- Backs up the 4 mm steel web of a switch mechanism, where screws and a bearing need more depth.
- Datum: x and z in the panel; depth back from the web's rear face.
- M8 screws come through the web at (120, 985), (120, 1100), (278, 865), (278, 1020) and (314, 1010), and reach 9 to 12 past it.
- A one-way bearing, 47 outside, at (105, 892), ends 8 behind the web and needs a stop there. Leave 41 open for its inner ring.
- It bears 1.3 kN radially, and keeps a spring from turning its shaft back with up to 28 N m. Only a press fit holds its outer ring.
- Keep clear of: a motor, 56 across, at (105, 824); 20 mm holes in the web, through which screws are fitted, at x 78, 210 and 342, z 980; a cross bar at z 970–990 that comes to 12.2 behind the web; two forks on that bar, at x 136–148 and 272–284, that come to 4 behind the web between z 976 and 998.
- Indoors, greased.
- Four per lineup, 1200 a year.

An M8 thread in the 4 mm web would have about three turns. A 10 mm plate gives seven or eight, and still leaves 2.2 to the cross bar when that comes forward. The screw at (120, 985) needs a 1.6 mm washer under its head, which is asked of the mechanism's designer. Without it the screw would end 12 behind the web, only 0.3 from the bar, and its length may vary by 0.6 either way. With it the screw ends at 10.4 and still fills the thread, 1.9 from the bar, or 1.3 at its longest.

One piece serves all five screws and the bearing, so their positions are cut together and not set by hand. Arms 22 wide link them and go round the 20 mm holes, with 7 to the nearest. A fork of the cross bar passes 5 beside the arm at x 120.

At the bearing the plate grows to a 66 mm disc. That leaves 9.5 of wall round the 47 mm seat and 7 to the motor. The seat is bored 8 deep, and the last 2 mm is opened only to 41, which makes the stop. Over that depth 1.3 kN presses the bore with 3.5 MPa. The bore is N6, 46.98 in the middle: the press fit for which such a bearing is rated, here at 50 N m against the 28 it holds.

S355 plate cuts cleanly by laser, taps well and can be tacked to the web. The seat is then bored through both in one go, so they line up.

The model, in build123d:

```python
"""Nut plate. Behind the frame's web, it gives the pillars' bolts and the detent's screw a full thread, and the backstop, a one-way bearing, a seat with a shoulder.
x and y here are the panel's x and z; z runs forward from the plate's rear face, and the web lies on z = 10."""

from build123d import *

CHARGE_AT = (45, 860)
TIGHT = 0.02
CAM_AT = (CHARGE_AT[0] + 60, CHARGE_AT[1] + 32)
FREEWHEEL = (20, 47)
BACKSTOP_SEAT = 8
BACKSTOP_SHOULDER = 41
SLIDE_X = 120
SLIDE_PILLARS_Z = (985, 1100)
NUT_PLATE = 10
RACK_X = 278
RACK_PILLARS_Z = (865, 1020)
DETENT_AT = (314, 1010)


def rounds(d, *centres):
    with BuildSketch() as sketch:
        with Locations(*(centres or [(0, 0)])):
            Circle(d / 2)
    return sketch.sketch


def slot(d, start, end):
    with BuildSketch() as sketch:
        SlotCenterPoint(((start[0] + end[0]) / 2, (start[1] + end[1]) / 2), end, d)
    return sketch.sketch


def pad(sketch, axis, start, end, mode=Mode.ADD):
    """Extrudes a sketch along an axis. Its u and v are y, z along x; x, z along y; x, y along z."""
    low = min(start, end)
    plane = {"x": Plane.YZ.offset(low), "y": Plane.XZ.offset(-low), "z": Plane.XY.offset(low)}[axis]
    extrude(plane * sketch, abs(end - start), dir=[float(axis == a) for a in "xyz"], mode=mode)


def cut(sketch, axis, start, end):
    pad(sketch, axis, start, end, Mode.SUBTRACT)


PILLARS = [(SLIDE_X, z) for z in SLIDE_PILLARS_Z] + [(RACK_X, z) for z in RACK_PILLARS_Z]
WEB_SCREWS = [*PILLARS, DETENT_AT]

(lower, upper, foot, head, detent), wide = WEB_SCREWS, 22
corners = [(lower[0], head[1]), (detent[0], head[1]), (detent[0], foot[1]), foot]
with BuildPart() as plate:
    for start, end in ((CAM_AT, lower), (lower, upper), *zip(corners, corners[1:])):
        pad(slot(wide, start, end), "z", 0, NUT_PLATE)
    pad(rounds(66, CAM_AT), "z", 0, NUT_PLATE)
    cut(rounds(BACKSTOP_SHOULDER, CAM_AT), "z", 0, NUT_PLATE)
    cut(rounds(FREEWHEEL[1] - TIGHT, CAM_AT), "z", NUT_PLATE - BACKSTOP_SEAT, NUT_PLATE)
    cut(rounds(8, *WEB_SCREWS), "z", 0, NUT_PLATE)

result = plate.part
```
